A robot tool changer carries its interlock board in a box that hangs under a sheet bracket. Design the box without lid or board.

Coordinates are from the changer's axis (x outward, y across) and its coupling face (z up).
- Bracket deck above, underside at z = 40.24: countersunk M4 screws at (210, 106) and (266, 106).
- Bracket lip at x = 293.24: M4 at y = 10 and 84, z = 24. Deck and lip meet in a bend of 6 mm inside radius.
- Flat lid below at z = -12: M4 at x = 185.5 and 287.74, y = -13.5 and 106.5. It needs a foam seal.
- Board: 80 x 96 mm, centred on (236.5, 43.5), four M3 screws 69 x 85 mm apart, with leads behind it.
- Four M16 x 1.5 cable glands facing the axis at x = 180, y = 4, 34, 59 and 84, z = 7.
- Keep within y = -21 to 125.
- Spatter, splashed water. 200 a year.

With 200 boxes a year and threads on four sides, I mill the box from 6061 plate in one piece and anodise it. There are no seams to leak, and the only large opening is the lid's. The two lip screws pass through the end wall into the room, so they are set with threadlocker, which seals their threads against splashed water.

Outside it measures 113 x 131 x 52 mm. The end walls are 7 mm, enough thread for the glands. The wall under the deck screws is 10 mm, so their M4 threads fit inside it; the opposite wall is 4 mm. The room's corners have 14 mm radii, which leaves metal for the lid screws and suits a stout cutter at this depth.

The board screws against the roof, on four corner posts left standing by an 8 mm deep recess. Leads run in that recess, under 4 mm of roof.

Along the top edge a 6.5 mm rebate clears the bracket's bend, so the box sits flat on both deck and lip. A step round the opening, 2.5 mm wide and 1.4 mm deep, takes 2 mm foam. The lid lands on metal and squeezes the foam by 30 %.

CAD program (FreeCAD, mm):

```python
"""Control box."""

import math
import FreeCAD as App
import Part
from FreeCAD import Vector

SHEET_T = 4.76
SHEET_R = 6
BRACKET_TOP = 45
DECK_END = 298
DECK_Z = BRACKET_TOP - SHEET_T
BOX_X = (180, DECK_END - SHEET_T)
BOX_Y = (-19, 112)
BOX_BACK = -12
BOX_WALL = 5
BOX_ROOF = 4
BOX_EDGE = SHEET_R + 0.5  # rebate that clears the lip's bend
BOX_SCREWS = ((210, 106), (266, 106))
LIP_SCREWS = ((10, 24), (84, 24))
BOX_GLANDS, BOX_GLAND_Z = (4, 34, 59, 84), 7
FOAM_W = 2.5
FOAM_SEAT = 1.4
LID_SCREWS = [(x, y) for x in (BOX_X[0] + 5.5, BOX_X[1] - 5.5) for y in (BOX_Y[0] + 5.5, BOX_Y[1] - 5.5)]
BOARD_L = 80
BOARD_W = 96
BOARD_AT = (236.5, 43.5)
BOARD_POST = 8
BOARD_INSET = 5.5
BOARD_HOLES = [(sx * (BOARD_L / 2 - BOARD_INSET), sy * (BOARD_W / 2 - BOARD_INSET)) for sx in (-1, 1) for sy in (-1, 1)]
BOARD_Z = DECK_Z - BOX_ROOF - BOARD_POST
PITCH = {3: 0.5, 4: 0.7, 5: 0.8, 6: 1, 8: 1.25, 10: 1.5}
DRILL_POINT = 140


def on_top(z, points):
    return [(Vector(x, y, z), Vector(0, 0, -1)) for x, y in points]


def on_back(z, points):
    return [(Vector(x, y, z), Vector(0, 0, 1)) for x, y in points]


def on_end(x, points, way=1):
    return [(Vector(x, y, z), Vector(-way, 0, 0)) for y, z in points]


def tapped(m, length, pitch=None, drilled=None):
    pitch = pitch or PITCH[m]
    core = round(m - pitch, 1) if m - pitch < 13 else round(2 * (m - pitch)) / 2
    return (("drill", core, drilled or length + 2.5 * pitch), ("tap", m, length))


def tapped_through(m, thickness, pitch=None):
    return tapped(m, thickness + 2 * (pitch or PITCH[m]), pitch, thickness + 1)


def bore(shape, table):
    """Cuts a hole table, rows of (name, cuts, places), into a shape."""
    for _, cuts, places in table:
        for how, d, depth in cuts:
            r = d / 2
            for point, inward in places:
                tool = Part.makeCylinder(r, depth, point, inward)
                if how == "drill":
                    tip = r / math.tan(math.radians(DRILL_POINT / 2))
                    tool = tool.fuse(Part.makeCone(r, 0, tip, point + inward * depth, inward))
                shape = shape.cut(tool)
    return shape


def layer(xs, ys, low, high, r=0):
    """A block between two heights, with its upright edges rounded to r."""
    block = Part.makeBox(xs[1] - xs[0], ys[1] - ys[0], high - low, Vector(xs[0], ys[0], low))
    if r:
        upright = [e for e in block.Edges if abs(e.tangentAt(e.FirstParameter).z) > 0.5]
        block = block.makeFillet(r, upright)
    return block


BOARD_POSTS = [(BOARD_AT[0] + x, BOARD_AT[1] + y) for x, y in BOARD_HOLES]


def box_room(low, high, wider=0):
    """The wall is thick where the deck's screws enter, and at the corners."""
    wall = BOX_WALL - wider
    return layer((BOX_X[0] + wall + 2, BOX_X[1] - wall - 2), (BOX_Y[0] + wall - 1, BOX_Y[1] - BOX_WALL - wall), low, high, 14 + wider)


def box_holes():
    return [("deck screws", tapped(4, 10), on_top(DECK_Z, BOX_SCREWS)),
            ("lid screws", tapped(4, 10), on_back(BOX_BACK, LID_SCREWS)),
            ("board screws", tapped(3, 8), on_back(BOARD_Z, BOARD_POSTS)),
            ("glands", tapped_through(16, BOX_WALL + 2, 1.5), on_end(BOX_X[0], [(y, BOX_GLAND_Z) for y in BOX_GLANDS], way=-1)),
            ("lip screws", tapped_through(4, BOX_WALL + 2), on_end(BOX_X[1], LIP_SCREWS))]


def box_recess(low, high):
    """Room for the leads behind the board."""
    length, width = BOARD_L - 2 * BOARD_INSET, BOARD_W - 2 * BOARD_INSET
    x, y = BOARD_AT
    blocks = []
    for l, w in ((length + 20, width - 9), (length - 9, width + 26)):
        blocks.append(layer((x - l / 2, x + l / 2), (y - w / 2, y + w / 2), low, high, 10))
    return blocks[0].fuse(blocks[1]).removeSplitter()


box = layer(BOX_X, BOX_Y, BOX_BACK, DECK_Z, 4)
box = box.cut(layer((BOX_X[1] - BOX_EDGE, BOX_X[1]), BOX_Y, DECK_Z - BOX_EDGE, DECK_Z))
box = box.cut(box_room(BOX_BACK, BOARD_Z))
box = box.cut(box_room(BOX_BACK, BOX_BACK + FOAM_SEAT, FOAM_W))
box = box.cut(box_recess(BOARD_Z, DECK_Z - BOX_ROOF))
box = bore(box, box_holes())

result = box.removeSplitter()
Part.show(result)
```
